The left side of a quadcopter's electronics bay needs a cover against grass and crashes, removable without screws of its own once the roof plate and the nose cowl are off; 2,000 a year. From the frame's centre, y forward and z up from the deck, a 3.5 mm post 20 mm high, knurled near both ends, stands 8.6 mm to the left at y = -18, a 2 mm roof plate lies on it with edges 12.6 to 15 mm from the centreline, and a 15 mm battery strap passes outside the roof's edge at y = 1.5. At the front a shelf 5 mm below the deck reaches 17.2 mm out between y = 28 and 34, and the cowl has a slot from y = 28.5 to 32 with its outer wall 16.7 mm out; motor leads enter near y = 15, the controller's corner needs 6 mm of height near y = 5, a USB plug needs 12 mm behind it, a liner 12.5 mm high and up to 16.7 mm out fills the bay from y = -22 rearward, and 63.5 mm propellers turn about axes 56.6 mm out at y = ±36.8.

Crashes and a fit without screws both suit TPU, moulded as a faceted shell about 1 mm thick. At its widest it reaches about 23 mm from the centreline, and the propellers clear it by more than 6 mm.

A sleeve joined to the shell by a web goes over the post and grips its upper part by 0.3 mm. It is 20.2 mm high, so the roof plate pinches it by 0.2 mm.

One post can't steady a cover nearly 70 mm long. The nose therefore stands on the shelf by a 5 mm leg, and a tab above it wedges in the cowl's slot. The leg carries the weight, so the wedge needn't.

The lower edge rises in steps: 4 mm for the front motor leads, 6.2 mm for the controller's corner and 13 mm for the USB plug. That also clears the liner by 0.5 mm, and behind y = -25.5 the edge slopes up to 18.5 mm at the tail. The upper edge follows the roof plate with 0.1 mm of play, and a chamfered gap 19 mm long passes the strap. Three slanted slots let air through.

The part in CadQuery (millimetres):

```python
"""Left fairing."""

import math
import cadquery as cq

PLATE_T = 2.5  # bottom plate, arms, key and upper plate
TOP_T = 2
BAY_H = 20
GUARD_H = 5
Z_ARM = GUARD_H
Z_UPPER = Z_ARM + PLATE_T
Z_DECK = Z_UPPER + PLATE_T
Z_TOP = Z_DECK + BAY_H
BODY_H = Z_TOP - Z_ARM  # from the bottom plate to the top plate: the cage and the rear bay
FIT = 0.3  # round printed pieces
PINCH = 0.2  # the top plate squeezes the TPU pieces by this before it seats on metal
SQUEEZE = 0.3  # interference of TPU and silicone that is pushed in by hand
DRAFT = 1
LEAN = math.tan(math.radians(DRAFT))
CUT_PLAY = 0.1  # off each routed or milled edge that meets another
LEAD_IN = 0.3
STANDOFF_D = 3.5
SLEEVE_D, SLEEVE_MOUTH, SLEEVE_GRIP_L, SLEEVE_DRAFT = 5.8, 3.8, 7, 0.6
MIDDLE_POST = (8.6, -18)
WHEELBASE = 135
REACH = WHEELBASE / 2
TOP_HALF, WAIST_HALF, TAIL_HALF, TAIL_Y, EAR_Y = 15, 12.6, 14.6, -62.2, 39.7
TONGUE_HALF, TONGUE_Y = 6, -58.8
TOP_NOSE = [(6, 40.5, 1), (8.9, 37.3, 1.2), (10.9, EAR_Y, 1.5), (TOP_HALF, EAR_Y, 1), (TOP_HALF, 22, 1.5), (WAIST_HALF, 20, 1.5)]
TOP_SIDE = [(WAIST_HALF, -10.2, 1.5), (TOP_HALF, -12.2, 1.5), (TOP_HALF, -23.8, 1.5), (WAIST_HALF, -25.7, 1.5),
            (WAIST_HALF, -39.5, 1.5), (TAIL_HALF, -41.1, 1.5)]
TOP_TAIL = [(TAIL_HALF, -60.5, 1), (12.8, TAIL_Y, 1), (TONGUE_HALF, TAIL_Y, 0.8), (TONGUE_HALF, TONGUE_Y, 1.3)]
SHELF_X = 17.2  # the cowl and the fairing's leg stand on it
FAIRING_WALL = 1
FAIRING_H = BAY_H + TOP_T
ROOF_X, ROOF_SLOPE = 13.6, 0.5
FAIRING_NOSE, FAIRING_WIDEST, FAIRING_HIP, FAIRING_TIP = (18.4, 31.5), (23.2, 10.1), (20.9, -22), (14.1, -36.8)
SEAM_OUT, SEAM_IN, NOSE_Z = (18.3, 23.8), (TOP_HALF + CUT_PLAY, 22), 8
STRAP_GAP_X, STRAP_GAP_Y, STRAP_GAP_L, STRAP_GAP_R, STRAP_CHAMFER = 15.5, 1.5, 19, 1.5, 0.7
TAB_X, TAB_Y, TAB_H = 16.8, (28.5, 32), 16.5
LEG_X, LEG_Y = (TOP_HALF + FIT, SHELF_X), (TAB_Y[0], TAB_Y[1] - FIT)  # under the tab, clear of the cowl
LEAD_ARCH_H, BOARD_ARCH_H, ARCH_H = 4, 6.2, 13
FAIRING_HEM = [(21, 0), (19, LEAD_ARCH_H), (12, LEAD_ARCH_H), (10, BOARD_ARCH_H), (-2.5, BOARD_ARCH_H), (-6, ARCH_H), (-25.5, ARCH_H), (FAIRING_TIP[1], 18.5)]
GILL_Y, GILL_Z, GILL_L, GILL_W, GILL_PITCH, GILL_ANGLE = 4, 11.5, 6, 1.3, 3, 70
WEB_T = 1.8
COWL_FOOT_Z = BAY_H - BODY_H  # it stands on the bottom plate


def rounded(corners):
    """A wire through the corners (x, y, radius)."""
    outline = cq.Wire.makePolygon([cq.Vector(x, y, 0) for x, y, _ in corners], close=True)
    face = cq.Face.makeFromWires(outline)
    for x, y, radius in corners:
        corner = min(face.Vertices(), key=lambda v: math.hypot(v.X - x, v.Y - y))
        face = face.fillet2D(radius, [corner])
    return face.outerWire()


def other_side(corners):
    return [(-x, *rest) for x, *rest in corners]


def both_sides(half):
    """The whole of an outline or hole pattern that is symmetric about Y."""
    return [*half, *other_side([corner for corner in reversed(half) if corner[0]])]


def facet(corners, inside):
    """The plane through three corners, facing away from the point inside."""
    a, b, c = map(cq.Vector, corners)
    normal = (b - a).cross(c - a)
    return cq.Plane(origin=a, normal=normal if normal.dot(a - cq.Vector(inside)) > 0 else -normal)


def turned_solid(profile):
    """A solid of revolution about Z through the corners (radius, z)."""
    return cq.Workplane("XZ").polyline(profile).close().revolve(360, (0, 0, 0), (0, 1, 0))


def sleeve_bore(length):
    """Slides over a standoff with its lower part, and grips the knurl with its upper."""
    loose, r = length - SLEEVE_GRIP_L, (STANDOFF_D - SQUEEZE) / 2
    return turned_solid([(0, 0), (SLEEVE_MOUTH / 2, 0), (STANDOFF_D / 2, loose - LEAD_IN), (r, loose), (r, length), (0, length)])


def sleeve(length):
    foot = SLEEVE_D / 2 - length * math.tan(math.radians(SLEEVE_DRAFT))
    return turned_solid([(0, 0), (foot, 0), (SLEEVE_D / 2, length), (0, length)])


def top_outline():
    return rounded(both_sides(TOP_NOSE + TOP_SIDE + TOP_TAIL))


def on_roof(x, y):
    return (x, y, FAIRING_H - (x - ROOF_X) * ROOF_SLOPE)


IN_FAIRING = (WAIST_HALF, 0, BAY_H / 2)
ROOF = facet([on_roof(*FAIRING_WIDEST), on_roof(*FAIRING_HIP), on_roof(*SEAM_OUT)], IN_FAIRING)
SEAM = facet([on_roof(*SEAM_OUT), on_roof(*SEAM_IN), (*FAIRING_NOSE, NOSE_Z)], IN_FAIRING)


def fairing_body(wall=0):
    """The faceted outside, or with a wall the room in it, which is open below and toward the bay."""
    flanks = [(FAIRING_NOSE, FAIRING_WIDEST), (FAIRING_WIDEST, FAIRING_HIP), (FAIRING_HIP, FAIRING_TIP)]
    facets = [[(*a, ARCH_H), (*b, ARCH_H), (b[0] + ARCH_H * LEAN, b[1], 0)] for a, b in flanks]
    facets.append([on_roof(*FAIRING_WIDEST), on_roof(*SEAM_OUT), (*FAIRING_NOSE, NOSE_Z)])
    front, back = TAB_Y[0 if wall else 1], FAIRING_TIP[1] + 3 * wall  # nose and tail stay solid
    body = (
        cq.Workplane("XY")
        .box(2 * FAIRING_WIDEST[0], front - back, FAIRING_H, centered=False)
        .translate((0, back, -wall))
    )
    for plane in (ROOF, SEAM, *(facet(corners, IN_FAIRING) for corners in facets)):
        body = body.cut(cq.Workplane(plane).workplane(offset=-wall).rect(4 * REACH, 4 * REACH).extrude(REACH))
    return body


def make_right_fairing():
    sleeve_h = BAY_H + PINCH
    web_foot = WEB_T / 2 - (sleeve_h - ARCH_H) * LEAN
    web = (
        cq.Workplane("YZ", origin=(MIDDLE_POST[0], MIDDLE_POST[1], 0))
        .polyline([(-web_foot, ARCH_H), (web_foot, ARCH_H), (WEB_T / 2, sleeve_h), (-WEB_T / 2, sleeve_h)])
        .close()
        .extrude(FAIRING_WIDEST[0])
        .intersect(fairing_body(FAIRING_WALL / 2))
    )

    side = (
        cq.Workplane("YZ")
        .polyline([(TAB_Y[1], FAIRING_H), (TAB_Y[1], 0), *FAIRING_HEM, (FAIRING_TIP[1], FAIRING_H)])
        .close()
        .extrude(REACH)
    )
    gills = (
        cq.Workplane("YZ")
        .center(GILL_Y, GILL_Z)
        .rarray(GILL_PITCH, 1, 3, 1)
        .slot2D(GILL_L, GILL_W, GILL_ANGLE)
        .extrude(REACH)
    )
    fairing = fairing_body().cut(fairing_body(FAIRING_WALL)).intersect(side).cut(gills)

    # room for the top plate and the battery strap
    top_plate = cq.Workplane("XY").add(top_outline()).toPending().offset2D(CUT_PLAY).extrude(FAIRING_H)
    strap_gap = (
        cq.Workplane("XY")
        .box(2 * STRAP_GAP_X, STRAP_GAP_L, FAIRING_H, centered=(True, True, False))
        .edges("|Z")
        .fillet(STRAP_GAP_R)
        .translate((0, STRAP_GAP_Y, 0))
    )
    fairing = fairing.cut(top_plate.union(strap_gap))
    roof = fairing.faces(cq.selectors.ParallelDirSelector(ROOF.zDir)).sort(lambda face: -face.Area())[0]
    fairing = (
        roof.edges()
        .filter(lambda edge: ROOF_X < edge.Center().x < STRAP_GAP_X + FIT
                and abs(edge.Center().y - STRAP_GAP_Y) < STRAP_GAP_L / 2 + FIT)
        .chamfer(STRAP_CHAMFER)
    )

    # grips the middle standoff, and is pinched between the plates
    fairing = (
        fairing.union(web)
        .union(sleeve(sleeve_h).translate((*MIDDLE_POST, 0)))
        .cut(sleeve_bore(sleeve_h).translate((*MIDDLE_POST, 0)))
    )

    # tab that wedges in the cowl
    tab = (
        cq.Workplane("XZ", origin=(0, TAB_Y[1], 0))
        .polyline([(SEAM_IN[0] - TAB_H * LEAN, 0), (TAB_X + TAB_H * LEAN, 0), (TAB_X, TAB_H), (SEAM_IN[0], TAB_H)])
        .close()
        .extrude(TAB_Y[1] - TAB_Y[0])
        .faces(">Z")
        .edges()
        .chamfer(LEAD_IN)
    )

    # leg: the nose stands on the bottom plate, and the cowl holds it down
    leg_l, leg_w = LEG_X[1] - LEG_X[0], LEG_Y[1] - LEG_Y[0]
    narrowing = -2 * COWL_FOOT_Z * LEAN
    leg = (
        cq.Workplane("XY", origin=(sum(LEG_X) / 2, sum(LEG_Y) / 2, COWL_FOOT_Z))
        .rect(leg_l - narrowing, leg_w - narrowing)
        .workplane(offset=-COWL_FOOT_Z)
        .rect(leg_l, leg_w)
        .loft()
    )
    return fairing.union(tab).union(leg)


result = make_right_fairing().mirror("YZ")
```
